In the flooded tail of an underwater vehicle a crank turns a lever through a push-pull link.

- Two parallel pins, 215 mm apart. This distance sets the neutral position of the flaps.
- On each pin runs a flanged plastic bush, 12 mm outside, with 6 mm of length under its flange. It has to sit tight in the link.
- The bush's flange is 18 mm across and needs support all round.
- Force: up to 830 N, pull and push.
- Both levers swing by 25° to each side.
- Sea water; both pins are of stainless steel and touch only the bushes. One lever is of stainless steel, the other of titanium.
- On each pin a steel clip, 16 mm across, keeps the link from sliding off. It lies 0.2 mm from the bush's plain end.
- Quantity: 15 a year.

The push decides, since a thin link could buckle. The bushes suit a plate of 6 mm. At 18 mm wide it buckles sideways at π² × 69,000 × 324/215² = 4.8 kN, nearly six times the load. The eyes have a radius of 11 mm, which supports the 18 mm flange and leaves 5 mm round each bush. Less the recesses for the clips, their section is 10 × 6 − 6 × 0.5 = 57 mm², and the stress there is 830/57 = 15 MPa.

So little stress allows 6061, which is light and easily cut. The plastic bushes keep it off the steel pins and, with their flanges, off the levers, and anodising protects it from the sea.

The bushes alone don't keep off the steel clips. They end flush with the link's face, and the clips reach 2 mm past them, so on a flat face the clips could rub through the anodising, and the link would corrode there. The face away from the flanges therefore has a recess round each seat, 18 mm across and 0.5 mm deep, so that the clips meet only the bushes. These still sit in 5.5 mm of the link.

The link is laser cut, then the recesses are milled and both 12 mm seats reamed. Their distance of 215 mm matters most, because an error would turn both flaps off neutral.

CAD program (CadQuery, mm):

```python
"""Short link."""

import cadquery as cq

LINK_BUSH = (10, 12, 7, 18, 1)
FIN_X = 2930
TAIL_DRIVES = {"A": (135, 2715, -1), "B": (225, 2590, 1)}  # the second number is the crank's place along the vehicle, as FIN_X is the driven lever's; the others are not used here
LINK_THICK, LINK_WIDTH, LINK_EYE_R = 6, 18, 11
CLIP_RECESS = (18, 0.5)  # diameter, depth; it keeps the steel clips, 16 across, off the aluminium

LINK_LENGTHS = {pair: FIN_X - station for pair, (_, station, _) in TAIL_DRIVES.items()}


def link_blank(length):
    bar = cq.Workplane("XY").rect(length, LINK_WIDTH, centered=(False, True)).extrude(LINK_THICK)
    eyes = cq.Workplane("XY").pushPoints([(0, 0), (length, 0)]).circle(LINK_EYE_R).extrude(LINK_THICK)
    return bar.union(eyes)


def link_holes(length):
    """The bushes' seats, and the clips' recesses in the face away from the flanges."""
    ends = [(0, 0), (length, 0)]
    recess_d, recess_depth = CLIP_RECESS
    seats = cq.Workplane("XY").pushPoints(ends).circle(LINK_BUSH[1] / 2).extrude(LINK_THICK)
    recesses = cq.Workplane("XY").pushPoints(ends).circle(recess_d / 2).extrude(recess_depth)
    return seats.union(recesses)


length = LINK_LENGTHS["A"]

result = link_blank(length).cut(link_holes(length))
```
